- A one-way drive between a toy car's axle and its left wheel: it turns the wheel forwards and runs over it in reverse.
- Datum: the end of the fixed bush behind it; distances outwards along the axle, in mm.
- The axle is a hexagon, 2.5 across flats, from 0.2 outwards; the shoulder of its 3 dia round part stops this piece there.
- The wheel's nylon ratchet ring surrounds it: 12 teeth, root radius 13.6, crest radius 12.9, holding flanks at 28° to the tangent.
- The wheel's hub, 5.1 bore, starts at 2.8. It needs a bearing up to 5.2, where an end cap's 5 dia sleeve takes over.
- The wheel is slid on after this piece, from outside; the end cap follows.
- Forwards it must carry 0.032 N m, the most that the tyre can grip. It must click over, unharmed, when a hand forces the wheel.
- In reverse it runs over at 370 rpm with little drag.
- 150,000 a year, indoors.

Springs, teeth and bearing can be one moulding if the plastic bends well and slides on nylon. Acetal does both.

Three curved arms, 120° apart, balance their push on the hub; with 12 teeth they all engage together. Each arm is 1.2 mm thick, 2.4 mm wide and about 14.8 mm long. Running over a tooth bends it by about 0.8 mm. Taken as a straight beam, that strains it by 1.5 x 1.2 x 0.8 / 14.8² = 0.7 %, or roughly 18 MPa.

The noses are round, 0.9 mm in radius, and reach 0.12 mm past the tooth roots, so they always touch. I estimate that they hold 0.07 N m and then click over; this needs a test, as does wear.

The outer edges of the noses are bevelled by 0.7 mm, so the wheel slides on without tools. The hub, 5 mm in diameter, stands 2.6 mm out from the arms and is the wheel's inner bearing. Its hexagon hole has 0.05 mm of play.

The model, in build123d:

```python
"""Pawl."""

from functools import cache
from math import atan2, cos, radians, sin, tan
from build123d import *

CUT = Mode.SUBTRACT


def polar(centre, radius, angle):
    return centre[0] + radius * cos(radians(angle)), centre[1] + radius * sin(radians(angle))


DRAFT = 0.6
SNUG = 0.05
HEX = 2.5
RATCHET_R = 13.6
RATCHET_DEPTH = 0.7
RATCHET_LEAD = 0.7
PAWL_ARMS, PAWL_ARC, PAWL_W, PAWL_T, PAWL_NOSE, PAWL_PRELOAD, PAWL_L = 3, 70, 2.4, 1.2, 0.9, 0.12, 5
JOURNAL_D = 5


def outline(corners, inset=0):
    """A face through corners (u, v) or (u, v, radius), set in all round."""
    points = [Vector(c[0], c[1]) for c in corners]
    way = 1 if sum(a.cross(b).Z for a, b in zip(points, points[1:] + points[:1])) > 0 else -1
    stops = []
    for k, corner in enumerate(corners):
        before, after = (points[k] - points[k - 1]).normalized(), (points[(k + 1) % len(points)] - points[k]).normalized()
        turn = atan2(before.cross(after).Z, before.dot(after))
        left = Vector(-before.Y - after.Y, before.X + after.X).normalized()
        tip = points[k] + left * (way * inset / cos(turn / 2))
        if len(corner) == 2:
            stops.append([tip])
            continue
        hand = 1 if turn > 0 else -1
        radius = max(corner[2] - hand * way * inset, 0.15)
        leg = radius * tan(abs(turn) / 2)
        stops.append([tip - before * leg, tip + left * (hand * radius * (1 / cos(turn / 2) - 1)), tip + after * leg])
    edges = []
    for stop, following in zip(stops, stops[1:] + stops[:1]):
        if len(stop) == 3:
            edges.append(Edge.make_three_point_arc(*stop))
        edges.append(Edge.make_line(stop[-1], following[0]))
    return Face(Wire(edges))


def both_ways(corners):
    """The whole of a symmetric outline from its half at y > 0."""
    return corners + [(c[0], -c[1], *c[2:]) for c in reversed(corners)]


def slab(corners, start, end, inset=0, draft=DRAFT, plane=Plane.YZ):
    """An outline drawn out from start to end, narrowing by the draft."""
    taper = abs(end - start) * tan(radians(draft))
    return Solid.make_loft([(plane.offset(at) * outline(corners, by)).outer_wire() for at, by in ((start, inset), (end, inset + taper))], ruled=True)


def upright(corners, start=-20, end=110, inset=0, draft=0):
    """A plan view drawn up along z."""
    return slab(corners, start, end, inset, draft, Plane.XY)


def hexagon(flats):
    return [polar((0, 0), flats / 2 / cos(radians(30)), 60 * k) for k in range(6)]


def beside(centre, angle, corners):
    """An outline whose u runs out from the centre at this angle."""
    return [(*polar(polar(centre, u, angle), v, angle + 90), *r) for u, v, *r in corners]


def arc_slot(centre, radius, first, last, width):
    with BuildSketch() as slot:
        SlotArc(Edge.make_three_point_arc(*(polar(centre, radius, a) for a in (first, (first + last) / 2, last))), width)
    return slot.sketch


def turned(corners, mode=Mode.ADD):
    """Revolves a half section (radius, z) about z."""
    return revolve(Plane.XZ * outline(corners), Axis.Z, mode=mode)


def hex_hole(fit, z0, z1, lead=0.3):
    """Cuts a hole for a shaft's hexagon end, with a lead-in at z0."""
    way = 1 if z1 > z0 else -1
    add([upright(hexagon(HEX + fit), z0, z1), upright(hexagon(HEX + fit), z0, z0 + way * lead, -lead, 45)], mode=CUT)


def rod_section(d, z0, z1, lead=0.3):
    return [(0, z0), (d / 2 - lead, z0), (d / 2, z0 + lead), (d / 2, z1 - lead), (d / 2 - lead, z1), (0, z1)]


def pawl_arms(start):
    """Springy arms from z = start up, with round noses in the left rim's ratchet; the noses are bevelled for the wheel to slide on."""
    bend, tip, top = RATCHET_R - RATCHET_DEPTH - 0.35 - PAWL_T / 2, RATCHET_R + PAWL_PRELOAD, start + PAWL_W
    with BuildPart() as arms:
        with BuildSketch(Plane.XY.offset(start)):
            Circle(3.4)
            for k in range(PAWL_ARMS):
                nose = 360 * k / PAWL_ARMS - 0.7
                add(arc_slot((0, 0), bend, nose - PAWL_ARC - 4, nose - 3, PAWL_T))
                add(outline(beside((0, 0), nose - PAWL_ARC - 4, both_ways([(0, 1.7), (bend + PAWL_T / 2, 1, 0.6)]))))
                add(outline(beside((0, 0), nose, [(bend - 0.2, -2.6), (tip - 0.35, -0.65), (bend + 0.2, -0.3)])))
            with PolarLocations(tip - PAWL_NOSE, PAWL_ARMS, -0.7):
                Circle(PAWL_NOSE)
        extrude(amount=PAWL_W)
        turned([(tip - RATCHET_LEAD, top), (tip + 1, top), (tip + 1, top - RATCHET_LEAD - 1)], CUT)
    return arms.part


@cache
def make_pawl():
    """On the axle's hexagon: it drives the left wheel forward, and leaves it behind in reverse. z runs outwards from its inner end, which lies 0.2 out from the fixed bush."""
    with BuildPart() as pawl:
        add(pawl_arms(0))
        turned(rod_section(JOURNAL_D, 0.5, PAWL_L))
        hex_hole(SNUG, 0, PAWL_L)
    return pawl.part


result = make_pawl()
```
